A spring cable reel has to hang under the head of a lift truck's moving mast. Your part holds it there.

The datum is the underside of the head plate, on the mast's centre line, seen from the front. The reel's axis is 125 mm to the left and 68 mm down, pointing forward. Its foot is 70 mm across with two M6 threads, 26 mm above and below the axis, screwed from behind. A 7 mm cable leaves backwards through the middle of the foot. The drum is 130 mm in diameter.

The reel weighs 0.8 kg and pulls its cable with 15 N. The mast travels 1,300 mm at about 125 mm/s and stops with a jolt. With the mast down, a fixed cable clamp stands 190 mm below the head plate. One per truck, 150 a year.

The loads are small, so stiffness and a simple weld decide this one. A flat plate of S235, 8 mm thick, hangs from the head plate by its 215 mm top edge. It needs no bends, and laser cutting makes the whole outline and every hole in one go.

It reaches 135 mm down, which backs the reel's foot fully and stays 55 mm above the fixed clamp. The two 6.6 mm holes take the reel's screws from behind. Between them a 16 mm hole lets the 7 mm cable through with room to spare. The lower corners are rounded to 20 mm, and the right one is cut away at a slant, since nothing hangs there.

CAD program (OpenSCAD, mm):

```openscad
// Cable hanger. Under the inner mast's head: carries the cable reel.
//
// Seen from the front, x runs to the right from the mast's centre line and y up from the floor, with the mast down:
// the head plate's underside is at y = 1800. z runs forward from the hanger's rear face.

$fn = 96;

top = 1800;
hanger_x = [-200, 15];
hanger_low = 1665;
hanger_t = 8;
corner_r = 20;
reel_at = [-125, 1732];
reel_bore = 16;
reel_holes = [[0, -26], [0, 26]];
clear_6 = 6.6;
eps = 0.01;

module holes(d, places) {
    for (p = places)
        translate([p[0], p[1], -eps])
            cylinder(d = d, h = hanger_t + 2 * eps);
}

// The lower corners are rounded, the two at the top are sharp.
module outline() {
    x0 = hanger_x[0];
    x1 = hanger_x[1];
    hull() {
        offset(r = corner_r) offset(delta = -corner_r)
            polygon([
                [x0, top],
                [x0, hanger_low],
                [x1 - 70, hanger_low],
                [x1, top - 60],
                [x1, top]
            ]);
        translate([x0, top - corner_r])
            square([x1 - x0, corner_r]);
    }
}

difference() {
    linear_extrude(height = hanger_t) outline();
    holes(reel_bore, [reel_at]);
    holes(clear_6, [for (p = reel_holes) p + reel_at]);
}
```
